Hollow spindle for a hand-turned indexing head. Distances run rearward from the chuck's seat; angles run anticlockwise from 3 o'clock, seen from the chuck.

- Chuck: recess 120 mm, 16 deep; three M10 bolts on 190.5 mm, first at 107.5°, entering 15.5 mm. Radial screws centre it.
- Degree ring: bore 205, from 13.5 to 25.5.
- Body: thrust face at 26; bore 146 from 26 to 82, bore 96 from 82 to 96.
- Two 28 mm brake shoes at 51.5, hollowed to a 15° half-angle cone, radius 65.5 there, growing rearward.
- Worm wheel: bore 98, from 66 to 80; six M6 on 114 from 0°, 6 mm dowel at 30°.
- Worm: 28 mm across, axis at 73, 80 mm out.
- Rear plate and shim meet the end at 101: register 96, six M8 on 80 from 15°, dowel at −15°.
- A 55 mm bar passes through.
- Load: 2,000 N sideways, 118 mm ahead of the seat.
- 600 a year.

The spindle must run true in two plain bores and carry a brake cone, so roundness and hard surfaces matter most. I use 42CrMo4, forged to save turning a 212 mm flange from bar, then turned, induction hardened and ground in one holding.

The front journal is 11 mm long, ending just ahead of the brake shoes. With the cut 118 mm ahead it takes 2,000 × 207 / 57.5 = 7.2 kN, or 4.5 MPa. Both journals are ground 0.01 mm under their bores.

The seats step down toward the tail so that ring, wheel and plate go on from behind. The ring's seat is 205.09 mm, 0.09 mm over its bore, so the ring is heated and shrunk on. The wheel's seat is 98.02 mm, a tight fit. The cone's rear edge is bevelled to clear the worm.

The bore is 63 mm. In the 96 mm tail this leaves about 4 mm of steel on each side of the M8 threads. The nose is 119.8 mm, which gives the chuck 0.1 mm of radial room for centring. The flange is 26 mm thick in all, ample for the M10 threads.

CAD program (CadQuery, mm):

```python
"""Spindle. z runs forward along the axis; the chuck's seat is at z = 125, so a distance rearward from the seat is 125 - z."""

import cadquery as cq
from math import cos, radians, sin, tan

GRIP = 0.03
EDGE = 0.5
CLOSE = 0.01  # the play of a face that is ground to suit its measured mate
COARSE = {4: 0.7, 5: 0.8, 6: 1, 8: 1.25, 10: 1.5, 12: 1.75}


def polar(r, angle):
    a = radians(angle)
    return r * cos(a), r * sin(a)


def circle_of(d, count, start=0):
    return [polar(d / 2, start + 360 * k / count) for k in range(count)]


def steps(z, *lands, bore=False, edge=EDGE):
    """The outline (r, z) of a shaft or bore from z upward, edges broken. A land is (d, end) or a cone (d, d, end)."""
    air = 1000 if bore else 0
    corners, outline = [cq.Vector(air, z)], []
    for *d, end in lands:
        corners += [p for p in (cq.Vector(d[0] / 2, z), cq.Vector(d[-1] / 2, end)) if p != corners[-1]]
        z = end
    corners.append(cq.Vector(air, z))
    for a, b, c in zip(corners, corners[1:], corners[2:]):
        u, v = (b - a).normalized(), (c - b).normalized()
        outline += [b - u * edge, b + v * edge] if u.cross(v).z * (-1 if bore else 1) > 0.9 else [b]
    return [(round(p.x, 4), round(p.y, 4)) for p in outline]


FRONT = 99
SEAT = 125
BORE = 63
JOURNAL_D = 146
TAIL_D = 96
WEB = (29, 43)
WORM_Z = 52
WHEEL_W = 14
WHEEL_SEAT = 98
WHEEL_PCD = 114
DRUM_Z, DRUM_R, DRUM_TAPER, BRAKE_Z = (WORM_Z + WHEEL_W / 2, 88), 65.5, 15, 73.5
FLANGE_D = 212
SCALE_W = 12
SCALE_SEAT, NOSE_D, NOSE_H = 205, 120, 15
TAIL_Z, TAIL_END, WHEEL_FIT = WEB[0] - 5, WEB[1] + 0.5, WHEEL_SEAT + 2 * CLOSE
DRUM_BEVEL, CREST_Z = 132, DRUM_Z[0] + 3  # the brake cone's rear edge clears the worm


def drum(z):
    """The diameter of the brake cone; it grows rearward, so that the shoes draw the flange onto the body."""
    return 2 * (DRUM_R + (BRAKE_Z - z) * tan(radians(DRUM_TAPER)))


SPINDLE = steps(TAIL_Z, (TAIL_D - CLOSE, TAIL_END), (TAIL_D - CLOSE, WHEEL_FIT, TAIL_END + 2.5), (WHEEL_FIT, DRUM_Z[0]),
                (DRUM_BEVEL, drum(CREST_Z), CREST_Z), (drum(CREST_Z), drum(DRUM_Z[1]), DRUM_Z[1]), (JOURNAL_D - CLOSE, FRONT),
                (SCALE_SEAT + 3 * GRIP, FRONT + SCALE_W + 0.5), (FLANGE_D, SEAT), (NOSE_D - 0.2, SEAT + NOSE_H))
SPINDLE_BORE = steps(TAIL_Z, (BORE, SEAT + NOSE_H), bore=True)
PLATE_PCD = 80
PLUNGER_A = -45
DOWEL, PLATE_DOWEL, WHEEL_DOWEL = (6, 20), polar(PLATE_PCD / 2, PLUNGER_A + 30), polar(WHEEL_PCD / 2, 30)
PLATE_THREAD = 16
CHUCK_A = 67.5
BOLT_PCD = 190.5
BOLT_A = 40


def rods(d, z, length, points):
    return cq.Workplane("XY", origin=(0, 0, z)).pushPoints(points).circle(d / 2).extrude(length)


def tapped(d, z, depth, points):
    """Blind threads, with two pitches of drilled hole under them."""
    drilled = rods(round(d - COARSE[d], 1), z, depth + 2 * COARSE[d], points)
    return rods(d, z, depth, points).union(drilled)


def dowel_hole(z, point):
    relief = rods(DOWEL[0] - 0.2, z, DOWEL[1] / 2 + 1, [point])
    return rods(DOWEL[0] - 2 * CLOSE, z, DOWEL[1] / 2, [point]).union(relief)


result = (
    cq.Workplane("XZ")
    .polyline(SPINDLE + SPINDLE_BORE[::-1])
    .close()
    .revolve(360, (0, 0, 0), (0, 1, 0))
    .cut(rods(10, FRONT, SEAT - FRONT, circle_of(BOLT_PCD, 3, CHUCK_A + BOLT_A)))
    .cut(tapped(8, TAIL_Z, PLATE_THREAD, circle_of(PLATE_PCD, 6, PLUNGER_A)))
    .cut(tapped(6, DRUM_Z[0], 11, circle_of(WHEEL_PCD, 6)))
    .cut(dowel_hole(TAIL_Z, PLATE_DOWEL))
    .cut(dowel_hole(DRUM_Z[0], WHEEL_DOWEL))
)
```
